When the hose is off, the jack's coupler needs a cover that keeps out rain and grit. The same piece should also be able to plug the open hose half, which has the matching female 1-18 UNS thread.

Datum is the coupler's collar, on which the cap's mouth stops. The coupler's 1-18 UNS thread, 25.4 mm in diameter, runs from 2.5 to 10 mm. Its 15.9 mm nose ends at 24 mm, and a valve ball stands out to 25.3 mm and must not be pressed. A soft strap's eye, 2 mm thick with a 25 mm hole, has to stay on the cap, centred 16.7 mm from the collar, while the cap turns freely in it.

The jack's supporting plate is 15.5 mm below the axis, and the cap may reach 34 mm from the collar. Users wear gloves. Quantity is 3,000 a year.

HDPE suits this cap: it is tough, shrugs off oil and water, and moulds well. The cap is moulded lying in a split cavity, on a core that draws out along the axis with 0.6 degrees of draft. At 3,000 a year I tap the inside thread afterwards, 11 mm deep, and avoid an unscrewing core.

Six ribs, 0.8 mm high, give gloved fingers a hold. Over them the cap is 30.1 mm across, just clear of the plate. Next comes a groove 24.5 mm in diameter and 2.3 mm wide, in which the strap's eye turns, and a 28.5 mm flange that keeps the eye on. The groove's sides lean by 8 degrees so that they leave the split halves.

The far end is a dome with four turns of outside thread for the hose half. Its crests are kept low, at 24.5 mm. The wall there is 2 mm, and the inside reaches 32 mm, well clear of the ball. The cap is 34 mm long.

The model, in FreeCAD:

```python
"""Dust cap."""

from math import atan2, cos, radians, sin, tan

import FreeCAD as App
import Part
from FreeCAD import Vector

ROOT_R = 0.4
UNION_D = 25.4
UNION_PITCH = 1.411
CAP_D, SKIRT_H, GROOVE_D, GROOVE_W, FLANGE_H, FACE_DRAFT = 28.5, 15.5, 24.5, 2.3, 2, 8
FLANGE_R = 0.8
RIBS = 6
RIB_R = 2
RIB_H = 0.8
RIB_FROM = 1
PLUG_D, PLUG_DEPTH, PLUG_TURNS = 24.5, 0.8, 4  # 1-18 UNS with low crests, plugs the hose's half
PLUG_FROM, PLUG_TO, CAP_H = 21, 27.5, 34
PLUG_ROOT_D = PLUG_D - 2 * PLUG_DEPTH
CAP_WALL, CAP_DRAFT, CAP_BORE_D, CAP_BORE_H = 2, 0.6, 24, 13.5
CAP_THREAD_H = 11  # tapped after moulding instead of formed on an unscrewing core

ORIGIN, UP = Vector(0, 0, 0), Vector(0, 0, 1)


def section(points):
    """Half section for a turned piece, from (diameter, height) corners; a third number rounds the corner."""
    corners = [Vector(p[0] / 2, 0, p[1]) for p in points]
    rounds = []
    for i, p in enumerate(points):
        corner = corners[i]
        if len(p) == 3:
            r = p[2]
            back = (corners[i - 1] - corner).normalize()
            ahead = (corners[(i + 1) % len(corners)] - corner).normalize()
            half = back.getAngle(ahead) / 2
            middle = corner + (back + ahead).normalize() * (r / sin(half) - r)
            rounds.append([corner + back * (r / tan(half)), middle, corner + ahead * (r / tan(half))])
        else:
            rounds.append([corner])
    edges = []
    for before, here in zip(rounds[-1:] + rounds[:-1], rounds):
        edges.append(Part.LineSegment(before[-1], here[0]).toShape())
        if len(here) == 3:
            edges.append(Part.Arc(*here).toShape())
    return Part.Face(Part.Wire(edges))


def dome(d, base, top):
    """Section of a spherical dome."""
    r = ((d / 2) ** 2 + (top - base) ** 2) / (2 * (top - base))
    half = atan2(top - base, d / 2)
    tip, rim, centre = Vector(0, 0, top), Vector(d / 2, 0, base), Vector(0, 0, base)
    return Part.Face(Part.Wire([
        Part.Arc(tip, Vector(r * sin(half), 0, top - r + r * cos(half)), rim).toShape(),
        Part.LineSegment(rim, centre).toShape(),
        Part.LineSegment(centre, tip).toShape(),
    ]))


def make_cap_outside():
    flange, front, lean = SKIRT_H + GROOVE_W, SKIRT_H + GROOVE_W + FLANGE_H, tan(radians(FACE_DRAFT)) / 2
    # on the -X side the rib's seam is buried in the skirt
    rib = Part.makeCylinder(RIB_R, SKIRT_H - RIB_FROM, Vector(-(CAP_D / 2 + RIB_H - RIB_R), 0, RIB_FROM))
    rib = rib.makeFillet(RIB_R - 0.5, [min(rib.Edges, key=lambda e: e.CenterOfMass.z)])
    ribs = [rib.rotated(ORIGIN, UP, k * 360 / RIBS) for k in range(RIBS)]
    profile = Part.makePolygon([
        Vector(PLUG_D / 2 + x, 0, z)
        for x, z in [(0, 0.15), (-PLUG_DEPTH - 0.05, 0.64), (-PLUG_DEPTH - 0.05, -0.64), (0, -0.15), (0, 0.15)]
    ])
    helix = Part.Wire(Part.makeHelix(UNION_PITCH, UNION_PITCH, PLUG_D / 2))
    turn = helix.makePipeShell([profile], True, True)
    groove = section([(GROOVE_D, SKIRT_H, ROOT_R), (2 * GROOVE_D, SKIRT_H - lean * GROOVE_D),
                      (2 * GROOVE_D, flange + lean * GROOVE_D), (GROOVE_D, flange, ROOT_R)]).revolve(ORIGIN, UP, 360)
    cap = (
        section([(0, 0), (CAP_D, 0), (CAP_D, front - lean * (CAP_D - PLUG_ROOT_D), FLANGE_R),
                 (PLUG_ROOT_D, front, ROOT_R), (PLUG_ROOT_D, PLUG_TO), (0, PLUG_TO)])
        .revolve(ORIGIN, UP, 360)
        .fuse(dome(PLUG_ROOT_D, PLUG_TO, CAP_H).revolve(ORIGIN, UP, 360))
        .fuse(ribs)
        .cut(groove)
    )
    for k in range(PLUG_TURNS):
        cap = cap.fuse(turn.translated(Vector(0, 0, PLUG_FROM + k * UNION_PITCH)))
    return cap


def make_cap_inside():
    taper, d, top = 2 * tan(radians(CAP_DRAFT)), PLUG_ROOT_D - 2 * CAP_WALL, PLUG_TO - CAP_WALL / 2
    return (
        section([(0, 0), (CAP_BORE_D + taper * CAP_THREAD_H, 0), (CAP_BORE_D, CAP_THREAD_H), (CAP_BORE_D, CAP_BORE_H, 0.8),
                 (d + 1, CAP_BORE_H + 1.5, 0.8), (d, top), (0, top)])
        .revolve(ORIGIN, UP, 360)
        .fuse(dome(d, top, CAP_H - CAP_WALL).revolve(ORIGIN, UP, 360))
    )


result = (
    make_cap_outside()
    .cut(make_cap_inside())
    .cut(Part.makeCylinder(UNION_D / 2, 2 * CAP_THREAD_H, Vector(0, 0, -CAP_THREAD_H)))
)
Part.show(result)
```
